- Fixed axle for a 6200 ball bearing (10 mm bore, 9 mm wide) that carries a jack along a rail when it is empty.
- The bearing sits between two loose spacers, 3.8 mm each, in a 17 mm gap between two painted 5 mm plates with 10 mm holes.
- Outside the plates there is 11 mm to the rail's upright face on one side and 15 mm on the other.
- Load: 0.7 kN at the bearing, no more, because springs limit it.
- Fitted from the rail side; a worn bearing must be replaceable with hand tools.
- Salt water and grit.
- Yearly need: 4,000, four in each jack.

A headed pin with a clip needs no thread and little room. The head is 13 mm across and only 1.5 mm thick, well inside the 11 mm to the rail's face. The other end stands 6 mm out of the plates, within its 15 mm.

The 9.95 mm shank slips through the 10 mm holes and the bearing's bore. Taken over 22 mm between the plates' middles, 0.7 kN bends it to only about 40 MPa, so the bearing's bore sets the diameter, not strength.

An 8 mm E-clip snaps into a groove 28.8 mm under the head. The plates measure 27 mm over their outsides, so 1.8 mm is left for plate tolerance and paint. The clip comes off with a screwdriver.

The pin is turned from C45 in one setting, tumbled to remove burrs and zinc-plated against salt. A 0.5 mm chamfer leads it in.

The model, in OpenSCAD:

```openscad
// Wheel axle.

$fn = 96;

CHEEK_T = 5;
CHEEK_GAP = 17;
AXLE_D = 9.95;
AXLE_HEAD_D = 13;
AXLE_HEAD_H = 1.5;
AXLE_L = 33;
AXLE_CHAMFER = 0.5;
// DIN 6799, 8, with end play for plate and paint
E_CLIP_D = 8;
E_CLIP_AT = CHEEK_GAP + 2 * CHEEK_T + 1.8;
E_CLIP_W = 1.05;

eps = 0.01;

module head() {
    cylinder(d = AXLE_HEAD_D, h = AXLE_HEAD_H);
}

module shaft() {
    rotate_extrude()
        polygon([
            [0, -AXLE_L],
            [AXLE_D / 2 - AXLE_CHAMFER, -AXLE_L],
            [AXLE_D / 2, -AXLE_L + AXLE_CHAMFER],
            [AXLE_D / 2, eps],
            [0, eps]
        ]);
}

module ring() {
    translate([0, 0, -E_CLIP_AT - E_CLIP_W])
        linear_extrude(E_CLIP_W)
            difference() {
                circle(d = AXLE_HEAD_D);
                circle(d = E_CLIP_D);
            }
}

difference() {
    union() {
        head();
        shaft();
    }
    ring();
}
```
